Two half rings close round a drill chuck's body and drive its three jaws; this is one of them, and 50,000 are needed a year. Heights run from the spindle face: the ring turns on a 24.5 mm nose that begins at 26.5 with a 0.6 mm chamfer, and thrusts on a 30 mm collar at 20; the jaws slide on axes at 14° that meet at height 60, with right-hand single-start teeth of 1.5 mm pitch and 60° flanks, crests 1.9 mm and roots 1.05 mm outside those axes; a sleeve of 30.45 mm bore is pressed on from the rear up to 26.3, its front edge then closing inward to 29.9 mm. A key pinion (12 teeth, module 1.1, 28°, 14° cone) on a radial axis at height 37.5 turns the ring with 14 N m, which makes 4.2 kN of thrust, and drilling adds up to 1.5 kN.

The key's teeth face forward along the axis, so a press can form them. That makes sintered steel the choice at this volume.

The ring has 26 teeth: 26 × 1.1 = 28.6 mm pitch diameter, near the middle of a toothed face from 25.8 to 32 mm. An even number puts both joints in tooth gaps. Each joint has a 0.5 mm step that centres the halves, and two halves of the same kind won't close.

The conical thread follows the jaws' 14° slope, with 0.15 mm of clearance at crests and roots. It can't be pressed, so it is turned with both halves clamped as a ring, as is the 29.8 mm groove for the sleeve's edge.

The ring spans heights 20.05 to 26.45 between collar and nose, for 0.1 mm of end play. A 24.6 mm skirt centres it on the nose. The seat is 30.5 mm, a 0.05 mm press fit, and a 32 mm ledge ahead of the groove stops the sleeve.

CAD program (CadQuery, mm):

```python
"""Nut half A. The half that begins `start` degrees from the joint, 0 or 180; one thread runs on through both."""

from math import cos, radians, tan
import cadquery as cq

BODY_LENGTH = 49.5
NOSE_D = 24.5
GROOVE_REAR_Z = 20
GROOVE_FRONT_Z = 26.5
EDGE = 0.3
CORNER_R = 0.5
JAW_ANGLE, APEX_Z = 14, 60  # the bores' axes meet at the apex, where the shut tips lie
SLOPE, COSINE = tan(radians(JAW_ANGLE)), cos(radians(JAW_ANGLE))
JOINT_R, JOINT_STEP = 13.7, 0.5  # the step centres the halves on each other, and two of a kind don't close
RING_D, LEDGE_Z = 32, 26.3
NUT_SEAT_D, NUT_PLAY = 30.5, 0.1
NUT_REAR_Z, NUT_FRONT_Z = GROOVE_REAR_Z + NUT_PLAY / 2, GROOVE_FRONT_Z - NUT_PLAY / 2
SKIRT_D, SKIRT_Z = NOSE_D + NUT_PLAY, 30.6  # runs on the nose
SWAGE_D, SWAGE_Z = 29.8, 25.1  # groove beside the ledge, for the sleeve's edge
TEETH, TOOTH_INNER_D = 26, 25.8
TIP_Z, TIP_ANGLE, ROOT_Z, ROOT_ANGLE = 31.5, 12, 29.4, 15  # heights at the rim
GAP_WIDTHS = {16.5: (0.6, 2, 3.8), 12: (1, 1.6, 2.3)}  # radius: at root, half depth and full depth
GAP_DEPTH, GAP_R = 2.2, 0.3
TIP_CHAMFER, TIP_FLAT = 0.25, 0.15  # the flat spares the punch a feather edge
PITCH, THREAD_ANGLE, ROOT_FLAT = 1.5, 60, 0.25
NUT_CREST, NUT_ROOT = 1.2, 2.05
FLANK = tan(radians(THREAD_ANGLE / 2))
BEVEL_EDGE = 0.2


def jaw_axis_r(z):
    """How far a jaw's axis lies from the chuck's at a height."""
    return (APEX_Z - z) * SLOPE


def thread_z(angle):
    """Height of the thread groove just behind the nut, at an angle from the nut's joint."""
    return GROOVE_REAR_Z + PITCH * (angle % 360 / 360 - 2)


def make_half_space(start):
    """All that lies on one half's side of the stepped joint; `start` is 0 for half A and 180 for half B."""
    step = JOINT_STEP / 2 * cos(radians(start))
    side = [(JOINT_R - JOINT_STEP / 2, step), (JOINT_R + JOINT_STEP / 2, -step), (RING_D, -step), (RING_D, RING_D)]
    return cq.Workplane("XY").polyline(side + [(-x, y) for x, y in reversed(side)]).close().extrude(BODY_LENGTH)


def round_flank(low, middle, high):
    """Half the width of a gap's flat floor, and the Bezier points of its flank from the corner's arc upwards."""
    # The flank is a parabola through the three points
    below, above = (middle - low).Length, (high - middle).Length
    u = below / (below + above)
    control = (middle - low * (1 - u) ** 2 - high * u**2) * (1 / (2 * u * (1 - u)))
    # Halve the range until the arc touches both the floor and the flank
    t_min, t_max = 0, 0.5
    for _ in range(50):
        t = (t_min + t_max) / 2
        touch = low * (1 - t) ** 2 + control * (2 * t * (1 - t)) + high * t**2
        handle = control + (high - control) * t
        along = (handle - touch).normalized()
        if touch.y + GAP_R * along.x < low.y + GAP_R:
            t_min = t
        else:
            t_max = t
    return touch.x - GAP_R * along.y, [(p.x, p.y) for p in (touch, handle, high)]


def make_nut_blank(start, turn=0, grind=0):
    """Half the toothed ring without its thread, with stock to turn and to grind."""
    rim, seat, skirt = RING_D / 2, NUT_SEAT_D / 2 + turn, SKIRT_D / 2 - grind
    rear, front = NUT_REAR_Z - turn, NUT_FRONT_Z + grind
    bore = [(jaw_axis_r(z) + NUT_CREST - turn, z) for z in (front, rear)]
    tips = [(r, TIP_Z + (rim - r) * tan(radians(TIP_ANGLE))) for r in (rim - TIP_FLAT - TIP_CHAMFER, TOOTH_INNER_D / 2)]

    outlines = []
    for r, widths in GAP_WIDTHS.items():
        root = ROOT_Z + (rim - r) * tan(radians(ROOT_ANGLE))
        floor, flank = round_flank(*[cq.Vector(width / 2, root + k * GAP_DEPTH / 2) for k, width in enumerate(widths)])
        opposite = [(-x, y) for x, y in reversed(flank)]
        outlines.append(
            cq.Workplane("YZ", origin=(r, 0, 0))
            .moveTo(-floor, root)
            .lineTo(floor, root)
            .tangentArcPoint(flank[0], relative=False)
            .bezier(flank[1:], includeCurrent=True)
            .lineTo(widths[-1] / 2, root + 2 * GAP_DEPTH)
            .lineTo(-widths[-1] / 2, root + 2 * GAP_DEPTH)
            .lineTo(*opposite[0])
            .bezier(opposite[1:], includeCurrent=True)
            .tangentArcPoint((-floor, root), relative=False)
            .close()
            .val()
        )
    gap = cq.Workplane(obj=cq.Solid.makeLoft(outlines, True))

    blank = (
        cq.Workplane("XZ")
        .polyline([*bore, (seat, rear), (seat, LEDGE_Z), (rim, LEDGE_Z), (rim, TIP_Z - TIP_CHAMFER),
                   (rim - TIP_FLAT, TIP_Z - TIP_CHAMFER), *tips, (skirt, SKIRT_Z)])
        .lineTo(skirt, front + CORNER_R)
        .tangentArcPoint((skirt - CORNER_R, front), relative=False)
        .close()
        .revolve(360, (0, 0, 0), (0, 1, 0))
        .intersect(make_half_space(start))
    )
    for i in range(TEETH // 2 + 1):
        blank = blank.cut(gap.rotate((0, 0, 0), (0, 0, 1), i * 360 / TEETH))
    return blank


start = 0

rim, seat = RING_D / 2, NUT_SEAT_D / 2
half = make_nut_blank(start)

# Lead-in for the sleeve, groove for its swaged edge, and the ledge's chamfer
half = half.cut(
    cq.Workplane("XZ")
    .polyline([(seat - EDGE, NUT_REAR_Z), (rim, NUT_REAR_Z), (rim, LEDGE_Z + BEVEL_EDGE), (rim - BEVEL_EDGE, LEDGE_Z),
               (SWAGE_D / 2, LEDGE_Z), (SWAGE_D / 2, SWAGE_Z), (seat, SWAGE_Z), (seat, NUT_REAR_Z + EDGE)])
    .close()
    .revolve(360, (0, 0, 0), (0, 1, 0))
)

# Each turn of the groove, from 30 degrees before the half to about 23 degrees past it
for turn in range(1, int((NUT_FRONT_Z - NUT_REAR_Z) / PITCH) + 4):
    z = thread_z(start) + (turn - 30 / 360) * PITCH
    root = jaw_axis_r(z) + NUT_ROOT
    path = cq.Wire.makeHelix(PITCH / COSINE, PITCH * 240 / 360, root,
                             cq.Vector(0, 0, z), cq.Vector(0, 0, 1), -JAW_ANGLE)
    front, rear = [(NUT_ROOT - NUT_CREST + 0.1) / (1 + way * FLANK * SLOPE) for way in (-1, 1)]
    groove = (
        cq.Workplane("XZ")
        .polyline([(root, z - ROOT_FLAT / 2), (root, z + ROOT_FLAT / 2),
                   (root - front, z + ROOT_FLAT / 2 + front * FLANK),
                   (root - rear, z - ROOT_FLAT / 2 - rear * FLANK)])
        .close()
        .sweep(path, isFrenet=True)
    )
    half = half.cut(groove.rotate((0, 0, 0), (0, 0, 1), -30))

result = half
```
